In a robot joint, this piece separates the greased reducer from the motor and holds the motor's fixed half. Reducer and motor must come apart without draining anything else. Datum: rear face of the reducer's fixed ring z = 0, motor side positive.

The housing's bore is 85 mm. On the ring's face stand twelve M4 heads, 7 x 4 mm, on a 75 mm circle; four longer M4 screws on that circle pass you and hold the motor unit.

Stator: 69 x 18 mm from z = 8, windings 5 mm longer each way, 1.7 N m, and its heat must reach the housing. Shaft bearing: 26 x 5 mm, z = -2 to 3. Lip seal: 23 x 3 mm, from z = -6, inside a 31.4 mm hollow in the turning cam. A rear cover closes at z = 31.5.

Three 2 mm leads enter from the side at z = 9.5 and run rearward. 300 a year.

Stator and bearing must share an axis, or the rotor rubs. So one cup holds both, with rim, stator bore, bearing and seal seats turned in one chucking. 6061 carries the winding's heat to the housing through a skirt 8 mm thick, which fits the 85 mm bore with 0.04 mm of play.

The floor is only 2.5 mm thick. The seal goes forward into a 30 mm nose that dips into the cam's hollow, so the joint gets no longer for it.

Twelve pockets of 7.5 mm, 4.3 deep, clear the screw heads, and the floor lies flat on the ring. Four 4.5 mm holes run the length of the skirt for the long screws. Three M2.5 threads in its end take the rear cover, so the motor stays together when it is lifted out.

A groove 12 mm wide in the skirt's outside gives the leads their way.

The model, in build123d:

```python
"""Large front plate. Closes the grease room, holds the shaft's seal and front bearing, and carries the stator in its skirt, so that the motor lifts off the reducer as one unit.

Here z = 0 is the joint's output end; the brief's datum, the rear face of the reducer's fixed ring, lies at z = 51.5."""

from math import acos, cos, radians, sin, tan
from types import SimpleNamespace
from build123d import *

PITCH = {2: 0.4, 2.5: 0.45, 3: 0.5, 4: 0.7, 5: 0.8, 6: 1, 8: 1.25}
TAP_DRILL = {2: 1.6, 2.5: 2.05, 3: 2.5, 4: 3.3, 5: 4.2, 6: 5, 8: 6.8}
CLEAR = {2: 2.4, 2.5: 2.9, 3: 3.4, 4: 4.5, 5: 5.5, 6: 6.6, 8: 9}
CAP_HEAD = {2: 3.8, 2.5: 4.5, 3: 5.5, 4: 7, 5: 8.5, 6: 10, 8: 13}
LEAD_IN = 0.5
UP = (0, 0, 1)
BELOW = (Align.CENTER, Align.CENTER, Align.MAX)
SEAT_WALL = 2.5
SEAT_PLAY = 0.12
BARREL_WALL = 2.5
CUP_Z = 17.5
REAR_PLATE_T = 4
CAM_HUB = 7
ROTOR_BEARING = (17, 26, 5)
SHAFT_SEAL = (17, 23, 3)
BRAKE_T = 10
BRAKE_FOOT = 1.5
PILLAR_L = 15
EAR_ANGLES = (90, 180, 270)
TIE_ANGLES = (33.75, 123.75, 213.75, 303.75)
CABLE_WAY = 12
RING_T = 4


def joint_size(**sizes):
    """One size of joint. z runs from the seam at the output toward the cap; the side port looks along +x."""
    s = SimpleNamespace(**sizes)
    s.r = s.d / 2
    s.bore = s.d - 2 * BARREL_WALL
    s.spline_z = CUP_Z + s.cup_l
    s.plate_z = s.spline_z + s.spline_w
    s.bearing_z = s.plate_z + s.floor + 0.5 - ROTOR_BEARING[2]
    s.seal_z = s.bearing_z - 1 - SHAFT_SEAL[2]
    s.hub_z = s.seal_z - 0.6
    s.cam_z = s.hub_z - CAM_HUB
    s.stack_z = s.plate_z + s.floor + 0.5 + s.winding
    s.rear_z = s.stack_z + s.stack + s.winding + 0.5
    s.brake_z = s.rear_z + REAR_PLATE_T
    s.encoder_z = s.brake_z + BRAKE_T + 0.5
    s.board_z = s.brake_z + BRAKE_FOOT + PILLAR_L
    s.end = s.length - RING_T - 1
    s.ring_r = s.r - 4.4
    s.ear_r = (s.stator + s.bore) / 4
    s.groove_r = s.stator / 2 + 1.5
    s.sleeve_d = s.d - 2 * SEAT_WALL - SEAT_PLAY
    return s


LARGE = joint_size(name="Large", d=90, length=114, axis_z=61, port=56, socket=81, deep=11, socket_m=4, pin=(5, 12), web=9,
                   retainer=86, retainer_pcd=78, retainer_screws=12, roller=(45, 70, 56), seal=(50, 58), teeth_d=63.5, cup_l=24, boss=40, boss_bore=20, boss_pcd=30, boss_screws=8, boss_m=6, boss_pin_pcd=34,
                   spline=85, spline_w=10, spline_pcd=75, spline_holes=16, spline_m=4, spline_screw=20, tie_pcd=75, tie_screw=55, floor=2.5, nose=30,
                   stator=69, stack=18, gap_d=51, rotor_bore=40, winding=5, ratio=160, rated=125, peak=185)


def polar(r, angle):
    return r * cos(radians(angle)), r * sin(radians(angle))


def outline(plane, *points):
    """A closed sketch through points (u, v), or (u, v, radius) for a rounded corner."""
    corners = []
    for k, point in enumerate(points):
        here = Vector(point[:2])
        if len(point) == 2 or not point[2]:
            corners.append([here])
            continue
        a, b = ((Vector(points[j % len(points)][:2]) - here).normalized() for j in (k - 1, k + 1))
        half, r = acos(a.dot(b)) / 2, point[2]
        corners.append([here + a * (r / tan(half)), here + (a + b).normalized() * (r / sin(half) - r), here + b * (r / tan(half))])
    with BuildSketch(plane) as sketch:
        with BuildLine():
            for corner, following in zip(corners, corners[1:] + corners[:1]):
                if len(corner) == 3:
                    ThreePointArc(*corner)
                if (corner[-1] - following[0]).length > 1e-6:
                    Line(corner[-1], following[0])
        make_face()
    return sketch.sketch


def profile(*points):
    """Half section of a turned piece through points (r, z), or (r, z, chamfer)."""
    corners = []
    for k, point in enumerate(points):
        here = Vector(point[:2])
        if len(point) == 2:
            corners.append(point)
        else:
            corners += [tuple(here + (Vector(points[j % len(points)][:2]) - here).normalized() * point[2])[:2] for j in (k - 1, k + 1)]
    return outline(Plane.XZ, *corners)


def sweep_between(sketch, way, start, end, mode=Mode.ADD):
    """Extrudes a sketch that lies in a main plane from start to end along way."""
    extrude(Pos(Vector(way) * start) * sketch, amount=end - start, dir=way, mode=mode)


def spots(way, *points):
    """Places for screws and their holes; way points out of the face."""
    return [Location(Plane(p, z_dir=way)) for p in points]


def circle_spots(way, pcd, z, angles):
    return spots(way, *((*polar(pcd / 2, a), z) for a in angles))


def evenly(n, first=0):
    return [first + 360 * k / n for k in range(n)]


def sunk(places, depth):
    return [p * Pos(0, 0, -depth) for p in places]


def drilled(places, d, depth, lead=0.0):
    with Locations(*sunk(places, -lead)):
        Cylinder(d / 2, depth + lead, align=BELOW, mode=Mode.SUBTRACT)


def tapped(places, m, depth):
    """A blind thread, with the tap drill three pitches deeper."""
    drilled(places, m, depth)
    drilled(places, TAP_DRILL[m], depth + 3 * PITCH[m])


def spline_spots(s, all_holes=False):
    """Where the motor's four ties lie on the same circle, they take four of the ring's holes."""
    free = all_holes or s.tie_pcd != s.spline_pcd
    return circle_spots(UP, s.spline_pcd, s.plate_z, [a for a in evenly(s.spline_holes, 180 / s.spline_holes) if free or a not in TIE_ANGLES])


def tie_spots(s):
    return circle_spots(UP, s.tie_pcd, s.brake_z, TIE_ANGLES)


def ear_spots(s):
    return circle_spots(UP, 2 * s.ear_r, s.brake_z, EAR_ANGLES)


def cable_groove(s):
    with BuildSketch() as groove:
        with Locations((s.groove_r + CABLE_WAY, 0)):
            SlotOverall(2 * CABLE_WAY, CABLE_WAY)
    return groove.sketch


s = LARGE

r, z, floor, seat, stator = s.bore / 2 - 0.02, s.plate_z, s.plate_z + s.floor, ROTOR_BEARING[1] / 2, s.stator / 2
with BuildPart() as plate:
    revolve(profile((SHAFT_SEAL[1] / 2, s.seal_z, 0.3), (s.nose / 2, s.seal_z, 0.3), (s.nose / 2, z), (r, z, LEAD_IN), (r, s.rear_z), (stator, s.rear_z, LEAD_IN), (stator, s.stack_z), (stator - 1.6, s.stack_z),
                    (stator - 1.6, floor), (seat, floor, 0.3), (seat, s.bearing_z), (SHAFT_SEAL[1] / 2, s.bearing_z)), Axis.Z)
    drilled([p * Rot(180, 0, 0) for p in spline_spots(s)], CAP_HEAD[s.spline_m] + 0.5, s.spline_m + 0.3)  # over the heads of the circular spline's screws
    drilled(tie_spots(s), CLEAR[s.spline_m], s.brake_z - z)
    tapped(sunk(ear_spots(s), REAR_PLATE_T), 2.5, 7)
    sweep_between(cable_groove(s), UP, s.axis_z - 3, s.rear_z, Mode.SUBTRACT)

result = plate.part
```
